- Stiffens the part of a mobile robot's 5 mm steel main plate that overhangs the battery bay. Four per robot, 1,600 a year.
- Datum: the plate's underside and the robot's centreline.
- The bay's steel side wall stands 97 mm out. It is flat from the plate down to 92 mm below it, where its bend begins.
- The front pair also holds the front edge of a suspension support, a 5 mm plate standing 196 to 201 mm out.
- Worst load: that support pushes up with 1.3 kN.
- Room: a plastic skirt begins 226 mm out. A lug of that skirt, 15 mm high and from 204 mm outward, sits against the plate's underside and comes within 4 mm of the bulkhead's mid-plane on one side.
- Indoors and dry; the chassis is coated as a whole.

The load sits about 100 mm outside the bay wall, so this piece is a short cantilever on edge. It wants depth, not thickness. I make it 90 mm deep, which stays on the flat of the bay wall, 2 mm clear of the bend.

With 3 mm sheet, 1.3 kN x 101.5 mm over a section modulus of 4,050 mm³ gives about 33 MPa at the bay wall, without counting the main plate's help. S235 is ample, and it welds to both neighbours.

It runs out to 222 mm, which supports the plate almost to its edge and leaves 4 mm to the skirt. A flange folded along the lower edge would stiffen it further, and would pass about 72 mm below the skirt's lug, but the stress doesn't call for one. So it is a flat laser-cut blank with no bends or holes. The free lower corner is rounded to 10 mm. The same blank serves all four places.

The model, in FreeCAD:

```python
"""Bulkhead. x runs outward from the robot's centreline and z up from the ground; the main plate's underside is at z = 148, the battery bay's at z = 50."""

import FreeCAD as App
import Part
from FreeCAD import Vector

SHEET = 3
PLATE_Z = 148
FLOOR_Z, BAY_X = 50, 97
WALL_X = 222


plate = Part.makeBox(WALL_X - BAY_X, SHEET, PLATE_Z - (FLOOR_Z + 8), Vector(BAY_X, -SHEET / 2, FLOOR_Z + 8))
corner = Vector(WALL_X, 0, FLOOR_Z + 8)
plate = plate.makeFillet(10, [e for e in plate.Edges if e.CenterOfMass.distanceToPoint(corner) < 0.01])

result = plate
Part.show(result)
```
